The frame is the middle shell of a 249 g folding camera quadcopter, 100,000 a year, and carries every other assembly; positions are x across, y aft and z up, in mm, from a point amid the rotors. It meets the top shell at z 41 and the belly cover at z 17.5, and takes upright front hinge pins at (±27.7, -30) through fixed cams seated up to z 36.3, screwed-on rear hinge bases at (±26.5, 45) with level pins at z 21.5 that point outward and 32 degrees forward, four 7 mm gimbal dampers at (±19.6, -69) and (±19.6, -52), circuit boards screwed at (±19, -21), (±19, 22), (±15.5, -33) and (±10, 45.5), and a battery 34.2 wide, 18.4 high and 73.5 long that slides in from the tail with its underside at z 23.1. From z 30.6 up, spring latches on its sides widen it to 40.8, and to 42.4 at their hooks, which hold it at y 50.2. A landing puts 420 N·mm into a front hinge or 360 N·mm into a rear one, at -10 to 40 °C, and cooling air must pass from the gimbal bay to the belly.

So many mounts in one light piece call for a moulding, and PC-ABS is tough in the cold. The mould opens along z, so posts, wells and ribs all stand upright with draft. A 1.05 mm deck at z 22 divides the battery above from the main board below and ties the side walls together. A 14 x 25 mm window lightens it.

Each front hinge stands on a 10.2 mm boss with a gusset back to the side wall, because the landing moment would otherwise bend the thin chin. The rear hinge bases are located on two pegs each and screwed to ribbed bosses, which spread their moment into deck and wall. The hoods over them overhang sideways and need two slides; each covers its hinge and carries one of the pegs. Solid hoods would be up to 3.6 mm thick on a 1.05 mm wall, so they would sink, could hold voids and would set the cooling time. Each is therefore cored from below to a skin of 1.2 to 1.5 mm, with the peg's boss and the skirt carried up to it. Over those two the hood's back edge stays about 2.5 mm thick, as the boss itself is, and a slight sink can show there.

The board posts at (±19, 22) also guide the battery. Five inlets, 4.4 x 3.2 mm, pierce the bulkhead behind the gimbal.

CAD program (CadQuery, mm):

```python
"""Frame."""

from math import atan2, cos, degrees, dist, radians, sin, tan
import cadquery as cq

FRONT_ROTOR = (100, -67.5)
FRONT_PIVOT, FRONT_FOLD = (27.7, -30), 110
REAR_PIVOT = (26.5, 45)
REAR_AXIS_Z = 21.5
REAR_AXIS = -32  # direction of the rear hinge pin from +x
SIDES = (1, -1)
WALL, RIB, DRAFT, SHUT_OFF = 1.05, 1.0, 0.6, 3  # the edges of a notch lean by SHUT_OFF, where steel shuts on steel
PARTING = 41
SEAM = 17.5
DECK, CHIN = 22, 34.4  # undersides of the battery floor and of the nose
NOSE_PLAN = [(0, -85), (8, -84.2), (16, -82), (23, -79.4), (27.4, -75.2), (30.4, -66), (32.5, -54), (33.2, -43), (32.8, -33), (32.2, -25), (30, -19.6), (26, -15.2)]
TAIL_PLAN = [(23.1, -2), (23.1, 12), (23, 26), (22.8, 40), (22.6, 48), (22.3, 52.4), (21, 55.2), (18, 56.5), (10, 57.2), (0, 57.5)]
CHIN_PLAN = [*NOSE_PLAN, (21, -11), (12, -7), (0, -6)]
BULKHEAD = -45
HULL_PLAN = [(0, BULKHEAD), (9, BULKHEAD), (16, BULKHEAD), (19.5, -44.7), (22, -43), (23, -39.5), (23.1, -34), (23.1, -24), (23.1, -12), *TAIL_PLAN]
CHIN_ROWS = [(PARTING, 0), (38.8, 0.15), (36.8, 0.6), (35.3, 1.6), (CHIN, 3.4)]  # height, inset
CHIN_ROOM = [(PARTING + 1, 1), (38.9, 1.2), (37.2, 1.6), (36.1, 2.4), (CHIN + WALL, 3.7)]
HULL_INSET = 0.5  # the hull's sides lean in so far from the parting to the seam
BAY_HALF, BAY_Y = 15, (-79, -46.5)  # opening for the gimbal
INLET_XS, INLET_W, INLET_H = (-12, -6, 0, 6, 12), 4.4, 3.2  # in the bulkhead, behind the gimbal
DECK_WINDOW = (-7, 7, 28, 53)  # lightens the battery floor behind the main board
HOOD_Z = REAR_AXIS_Z + 5  # the hood's underside
HOOD_ROWS = [(22, 31, 52.6, 30.2), (27, 32, 51.4, 29.6), (29.6, 33, 48.4, 28.8), (31.3, 34, 43, 28)]  # x, front, back, top
HOOD_SKIN, HOOD_ROOM = 1.2, [(21.5, 30.9, 52.7, 30.2), (26.4, 32, 51.5, 29.7), (28.5, 32.7, 49, 29.1), (30.1, 33.5, 44, 28.2)]  # the room in the hood lies a skin inside these rows
HINGE_NOTCH = (20.8, 35, 48.2)  # inner x, front and back of the rear hinge's opening
GUSSET_Y = FRONT_PIVOT[1] - 3.2
GUSSET_Z = 26.5
PILOT, CLEAR, BOSS, WELL, WELL_BOSS = 1.1, 1.6, 3.4, 3.1, 5.1
SHELL_SCREWS = [(26.3, -54), (19.8, 31)]
BOARD_POSTS = [(19, -21), (19, 22)]
NAV_POST, BELLY_POST, PORT_POST = (15.5, -33), (16.6, 37.8), (10, 45.5)
BELLY_SEAT = 15.6
EYE_BACK = -76.6
BAND_HALF = 11
BAND_FOOT = 15.3
LIGHT_HALF = 6.7
LIGHT_FOOT = 5.6
LIGHT_H = 1.7
PCB = 0.8
MAIN_Z, UPPER_Z, PORT_Z = 19.6, 42.15, 18.6
GUIDE_X = (7.4, 10.6)
PACK_HALF = 17.1
PACK_Y = -16
LEAD_IN = (1, 0.6)  # length and height of the chamfers on the pack's nose and on the mouth
LATCH_X = 18.8
LATCH_T = 1.6
LATCH_Z = 30.6
HOOK_Y = 50.2
HOOK_PLAY = 0.2
CATCH_END = 51.9
MOUTH_HALF = LATCH_X + LATCH_T + 0.1
BEAM_HALF = 4.1
PIN_HOLE = 2.55
JOURNAL_D = 6.2
CAM_T = 1.5
EARS = (2, 1.4)
FRONT_BOSS_D, FRONT_BOSS_Z, LEDGE_Z, SEATED_EAR_R = 10.2, 36.3, 33, 4
BASE_WEB = 1.4
FOOT_Z = 17.7
FOOT_T = 1.2
FOOT_SCREWS = [(-12.5, 0), (-8.5, -8)]
FOOT_PEGS = [(-4.8, 3.9), (-5.7, -4.6)]
PEG_D = 1.3
DAMPERS = [(19.6, -69), (19.6, -52)]
DAMPER_D = 7
FRONT_ANGLE = degrees(atan2(FRONT_ROTOR[1] - FRONT_PIVOT[1], FRONT_ROTOR[0] - FRONT_PIVOT[0]))
Z = cq.Vector(0, 0, 1)
ALONG_X, ALONG_Y = "YZ", "XZ"  # sketch planes: (y, z) along +x; (x, z) along -y


def both(places):
    """Each place and its mirror image."""
    return [(side * x, y) for x, y in places for side in SIDES]


def polar(r, angle, about=(0, 0)):
    return about[0] + r * cos(radians(angle)), about[1] + r * sin(radians(angle))


def post(at, d, z0, z1, draft=0):
    """An upright rod from z0 to z1, narrowing by its draft."""
    start, way, length = cq.Vector(*at, z0), cq.Vector(0, 0, 1 if z1 > z0 else -1), abs(z1 - z0)
    if not draft:
        return cq.Workplane(obj=cq.Solid.makeCylinder(d / 2, length, start, way))
    return cq.Workplane(obj=cq.Solid.makeCone(d / 2, d / 2 - length * tan(radians(draft)), length, start, way))


def pilot(at, mouth, floor):
    """A cored hole for a thread-forming screw."""
    return post(at, PILOT + 0.06, mouth, floor, 0.8)


def outline(points, z, plane="XY"):
    plane = cq.Plane.named(plane)
    return cq.Wire.makePolygon([plane.toWorldCoords((u, v, z)) for u, v in points], close=True)


def loft(wires, ruled=False):
    return cq.Workplane(obj=cq.Solid.makeLoft(wires, ruled))


def inset(points, by):
    """A polygon with each side moved inward."""
    turn = 1 if sum(a[0] * b[1] - b[0] * a[1] for a, b in zip(points, [*points[1:], points[0]])) > 0 else -1
    out = []
    for a, p, b in zip([points[-1], *points], points, [*points[1:], points[0]]):
        m, n = (Z.cross(cq.Vector(*v) - cq.Vector(*u)).normalized() * turn for u, v in ((a, p), (p, b)))
        q = cq.Vector(*p) + (m + n) * (by / (1 + m.dot(n)))
        out.append((q.x, q.y))
    return out


def prism(points, z0, z1, draft=0, plane="XY"):
    """A polygon drawn from z0 to z1 on a plane, narrowing by its draft."""
    if not draft:
        return cq.Workplane(plane).workplane(offset=z0).polyline(points).close().extrude(z1 - z0)
    return loft([outline(points, z0, plane), outline(inset(points, abs(z1 - z0) * tan(radians(draft))), z1, plane)], ruled=True)


def rect(u0, u1, v0, v1):
    return [(u0, v0), (u1, v0), (u1, v1), (u0, v1)]


def block(x0, x1, y0, y1, z0, z1, draft=0):
    return prism(rect(x0, x1, y0, y1), z0, z1, draft)


def cut(body, *tools):
    for tool in tools:
        body = body.cut(tool)
    return body


def join(body, *features):
    for feature in features:
        body = body.union(feature)
    return body


def paired(*features):
    """Features of the left side, with their mirror images."""
    return [*features, *(feature.mirror("YZ") for feature in features)]


def turned(feature, angle, at):
    """A feature turned about the z axis, then moved to its place."""
    return feature.rotate((0, 0, 0), (0, 0, 1), angle).translate((*at, 0))


def rib(a, b, z0, z1, thickness=RIB):
    """An upright wall from a to b."""
    return turned(block(0, dist(a, b), -thickness / 2, thickness / 2, z0, z1, DRAFT), degrees(atan2(b[1] - a[1], b[0] - a[0])), a)


def keyed(d, reach, z0, z1, gap=0.0):
    """A cam's outline, or its socket's: a round with the wide ear toward +x and the narrow one toward -x."""
    ears = [block(0, side * (reach + 1), -width / 2 - gap, width / 2 + gap, z0, z1) for side, width in zip(SIDES, EARS)]
    return [post((0, 0), d, z0, z1), *(ear.intersect(post((0, 0), 2 * (reach + gap), z0, z1)) for ear in ears)]


def contour(plan, z, by=0.0):
    """The body's outline at height z: the plan moved inward."""
    points = [cq.Vector(x, y) for x, y in [*plan[::-1], *((-x, y) for x, y in plan[1:-1])]]
    steps = [(b - a).Length for a, b in zip(points, [*points[1:], points[0]])]
    out = []
    for k, p in enumerate(points):
        way = (p - points[k - 1]).normalized() * steps[k] + (points[(k + 1) % len(points)] - p).normalized() * steps[k - 1]
        q = p - Z.cross(way).normalized() * by
        out.append(cq.Vector(q.x, q.y, z))
    parameters = [sum(steps[:k]) for k in range(len(steps) + 1)]
    return cq.Wire.assembleEdges([cq.Edge.makeSpline(out, periodic=True, parameters=parameters)])


def even(rows, count):
    """Rows at even steps on smooth curves through the given ones."""
    steps = [dist(a, b) for a, b in zip(rows, rows[1:])]
    rates = [[(v - u) / h for u, v in zip(a, b)] for a, b, h in zip(rows, rows[1:], steps)]
    slopes = [rates[0], *([2 * p * q / (p + q) if p * q > 0 else 0 for p, q in zip(a, b)] for a, b in zip(rates, rates[1:])), rates[-1]]
    out = []
    for i in range(count):
        s, k = i * sum(steps) / (count - 1), 0
        while k < len(steps) - 1 and s > steps[k]:
            s, k = s - steps[k], k + 1
        t, h = s / steps[k], steps[k]
        out.append([(1 + 2 * t) * (1 - t) ** 2 * a + t * (1 - t) ** 2 * h * p + t * t * (3 - 2 * t) * b + t * t * (t - 1) * h * q for a, b, p, q in zip(rows[k], rows[k + 1], slopes[k], slopes[k + 1])])
    return out


def chin_skin(rows):
    """The nose and shoulders under the parting: outside or room."""
    return loft([contour(CHIN_PLAN, z, by) for z, by in even(rows, 6)])


def hull(z0, by0, z1, by1):
    return loft([contour(HULL_PLAN, z0, by0), contour(HULL_PLAN, z1, by1)], ruled=True)


def hull_room(wall):
    """The battery tunnel and the bay ahead of it."""
    return hull(DECK + wall, wall + 0.4, PARTING + 1, wall - 0.02)


def arm_sweep(z0, z1, snug=0.0):
    """What the left front arm passes through between its two stops; it is as wide as the arm so far from z0."""
    shut, half = FRONT_ANGLE + FRONT_FOLD, BEAM_HALF - snug * tan(radians(SHUT_OFF))
    front, back = polar(half, FRONT_ANGLE - 90, FRONT_PIVOT), polar(half, shut + 90, FRONT_PIVOT)
    return prism([front, polar(22, FRONT_ANGLE, front), polar(28, FRONT_ANGLE + FRONT_FOLD / 2, FRONT_PIVOT), polar(22, shut, back), back], z0, z1, -SHUT_OFF)


def rear_hinge(x, y):
    """A place in the left rear hinge's frame, in the airframe."""
    return polar(y, REAR_AXIS + 90, polar(x, REAR_AXIS, REAR_PIVOT))


def hinge_hood(rows, skin=0.0):
    """A rear hinge's hood; with a skin, the room in it, which is open below."""
    low, knee = HOOD_Z - 2 * skin, HOOD_Z + 1.1
    sections = [(x, [(y0, low), (y1, low), (y1 - 0.2, knee), (y1 - 2.2, top), (y0 + 4.5, top), (y0 + 0.2, knee)]) for x, y0, y1, top in rows]
    return loft([outline(inset(points, skin), x, ALONG_X) for x, points in sections])


def frame_openings():
    """Hinge notches that run up through the deck."""
    return paired(block(HINGE_NOTCH[0], 24, *HINGE_NOTCH[1:], SEAM - 1, HOOD_Z, DRAFT))


def light_outline(gap, top):
    return [(-LIGHT_FOOT - gap, PARTING - LIGHT_H), (LIGHT_FOOT + gap, PARTING - LIGHT_H), (LIGHT_HALF + gap, top), (-LIGHT_HALF - gap, top)]


def nose_notches():
    """In the frame's rim: for the eyes, the light window and the front arms."""
    eye = prism([(BAND_HALF - 0.8, PARTING + 1), (BAND_FOOT - 0.1, 35.4), (BAND_FOOT, CHIN - 1), (32, CHIN - 1), (32, PARTING + 1)], -EYE_BACK - 1, 90, plane=ALONG_Y)
    eye = eye.intersect(block(0, 40, -95, EYE_BACK, CHIN - 1, PARTING + 1, -SHUT_OFF))
    return [*paired(eye, arm_sweep(FRONT_BOSS_Z - 0.4, PARTING + 1, 0.2)), prism(light_outline(0.08, PARTING + 0.01), 82, 90, plane=ALONG_Y)]


def battery_mouth():
    """With the lead-in at its floor, and room for the fingers beside the latches."""
    floor = DECK + WALL
    side = [(PACK_HALF + 0.05, floor), (PACK_HALF + 0.45, LATCH_Z - 0.2), (MOUTH_HALF, LATCH_Z - 0.2), (MOUTH_HALF + 0.1, PARTING + 1)]
    lead_in = [(56, floor), (57, floor - LEAD_IN[1] + 0.1), (60, floor - LEAD_IN[1] + 0.1), (60, floor + 0.1), (56, floor + 0.1)]
    return [prism([*side, *((-x, z) for x, z in side[::-1])], -50, -60, plane=ALONG_Y), prism(lead_in, -PACK_HALF - 0.05, PACK_HALF + 0.05, plane=ALONG_X),
            block(-24, 24, CATCH_END + 0.6, 60, LATCH_Z - 0.2, PARTING + 1, -SHUT_OFF)]


def shell_screw_wells():
    return [post(at, WELL + 0.15, z, PARTING - 1.1, 0.5) for at, z in zip(both(SHELL_SCREWS), (CHIN - 0.5, CHIN - 0.5, DECK - 0.5, DECK - 0.5))]


deck_top = DECK + WALL
frame = hull(SEAM, HULL_INSET, PARTING, 0).union(chin_skin(CHIN_ROWS))
frame = cut(frame, chin_skin(CHIN_ROOM), hull_room(WALL), hull(SEAM - 1, HULL_INSET + WALL, DECK, HULL_INSET + WALL + 0.1))

# nose: gimbal bay, notches, holes for the dampers
frame = frame.cut(block(-BAY_HALF, BAY_HALF, *BAY_Y, CHIN - 0.5, CHIN + 2).edges("|Z").fillet(4))
frame = cut(frame, *nose_notches())
frame = cut(frame, *(post(at, DAMPER_D, CHIN - 1, CHIN + 2) for at in both(DAMPERS)))

# front hinges: boss, gusset, socket of the fixed cam
gusset = prism([(22.2, GUSSET_Z), (22.7, GUSSET_Z), (31, LEDGE_Z), (31, CHIN + 0.4), (22.2, CHIN + 0.4)], -GUSSET_Y - 1, -GUSSET_Y + 1, plane=ALONG_Y)
gusset = gusset.intersect(rib((22, GUSSET_Y), (32, GUSSET_Y), CHIN + 0.4, GUSSET_Z, 1.15))
frame = join(frame, *paired(post(FRONT_PIVOT, FRONT_BOSS_D, FRONT_BOSS_Z, LEDGE_Z, DRAFT), gusset))
socket = [
    turned(tool, FRONT_ANGLE + 90 + FRONT_FOLD / 2, FRONT_PIVOT)
    for tool in keyed(JOURNAL_D + 0.03, SEATED_EAR_R + 0.12, FRONT_BOSS_Z - CAM_T, FRONT_BOSS_Z + 0.5, 0.03)
]
frame = cut(frame, *paired(*socket, post(FRONT_PIVOT, PIN_HOLE, LEDGE_Z - 1, FRONT_BOSS_Z)))

# rear hinges: hood, opening, and the skirt, bosses, pegs and ribs that carry the hinge base
foot_top = FOOT_Z + FOOT_T
skirt_head = prism([rear_hinge(*p) for p in rect(-12, -1.5, 2.6, 12)], HOOD_Z - 2, HOOD_Z + 4, -DRAFT)  # left uncored, over the skirt and the peg's boss
hood = hinge_hood(HOOD_ROWS).cut(hinge_hood(HOOD_ROOM, HOOD_SKIN).cut(skirt_head))
skirt = prism([rear_hinge(*p) for p in ((-7.7, 2.7), (-BASE_WEB - 0.2, 2.7), (-BASE_WEB - 0.2, 4), (-7.9, 4))], HOOD_Z + 0.1, foot_top, DRAFT)
screws, pegs = ([rear_hinge(*p) for p in places] for places in (FOOT_SCREWS, FOOT_PEGS))
frame = join(frame, *paired(hood))
frame = cut(frame, *frame_openings(), *paired(prism([rear_hinge(*p) for p in rect(-10, 0, -2.5, 3.6)], SEAM - 1, foot_top + 0.1)))
peg_bosses = [post(at, PEG_D + 1.2, top, foot_top, DRAFT) for at, top in zip(pegs, (HOOD_Z + 0.1, DECK + 0.5))]
frame = join(frame, *paired(skirt, *peg_bosses, *(post(at, PEG_D, foot_top, FOOT_Z + 0.2) for at in pegs)))
walls = [((screws[0][0], 55.9), screws[0]), (screws[0], rear_hinge(-6.2, 0.6)), screws, (screws[1], pegs[1]), (screws[1], BELLY_POST), (BELLY_POST, (21.7, HINGE_NOTCH[1] - 1))]
frame = join(frame, *paired(*(rib(a, b, DECK + 0.5, foot_top + 0.4) for a, b in walls)))
for at in both(screws):
    frame = frame.union(post(at, BOSS - 0.1, foot_top, DECK + 0.5, -DRAFT))
    frame = frame.cut(pilot(at, foot_top, DECK + 0.1))

# posts for the boards and the belly cover; those beside the battery guide it
for at, low in [*((at, MAIN_Z + PCB) for at in both(BOARD_POSTS)), *((at, BELLY_SEAT) for at in both([NAV_POST]))]:
    frame = join(frame, post(at, BOSS - 0.3, UPPER_Z, DECK + 0.5, -1), post(at, BOSS, low, DECK + 0.4, -1.5))
    frame = cut(frame, pilot(at, UPPER_Z, UPPER_Z - 4.5), pilot(at, low, low + 5))
frame = join(frame, *paired(*(block(x + 1, 22.4, y - 0.65, y + 0.65, DECK + 0.5, 35, DRAFT) for x, y in BOARD_POSTS)))
for at, low in [*((at, BELLY_SEAT) for at in both([BELLY_POST])), *((at, PORT_Z + PCB) for at in both([PORT_POST]))]:
    frame = frame.union(post(at, BOSS, low, DECK + 0.5, -1.5))
    frame = frame.cut(pilot(at, low, low + 4.5))

# wells of the top shell's screws
frame = join(frame, *(post(at, WELL_BOSS - 0.1, PARTING, z, -0.5) for at, z in zip(both(SHELL_SCREWS), (CHIN + 0.5, CHIN + 0.5, DECK + 0.5, DECK + 0.5))))
frame = cut(frame, *shell_screw_wells(), *(post(at, CLEAR, PARTING - 2, PARTING + 1) for at in both(SHELL_SCREWS)))

# cable ways through the deck, battery stops, latch catches, tail openings
frame = cut(frame, *paired(block(7.8, 12.8, -42, -26, DECK - 1, deck_top + 1).edges("|Z").fillet(1)))
frame = frame.cut(block(-6, 6, -27, -24.5, DECK - 1, deck_top + 1).edges("|Z").fillet(1))
frame = frame.cut(block(*DECK_WINDOW, DECK - 1, deck_top + 1).edges("|Z").fillet(3))
frame = join(frame, *paired(block(10, 14, PACK_Y - 1.2, PACK_Y + 0.1, DECK + 0.5, deck_top + 2.5)))
frame = join(frame, *paired(block(MOUTH_HALF, 21.6, HOOK_Y + HOOK_PLAY, CATCH_END, PARTING, DECK + 0.5, -DRAFT)))
frame = cut(frame, *battery_mouth(), *(block(x - INLET_W / 2, x + INLET_W / 2, BULKHEAD - 1, BULKHEAD + 3, SEAM - 1, SEAM + INLET_H, 1) for x in INLET_XS))
frame = frame.cut(block(-GUIDE_X[1] - 0.15, GUIDE_X[1] + 0.15, 54, 60, SEAM - 1, DECK - 0.1, 1))

result = frame
```
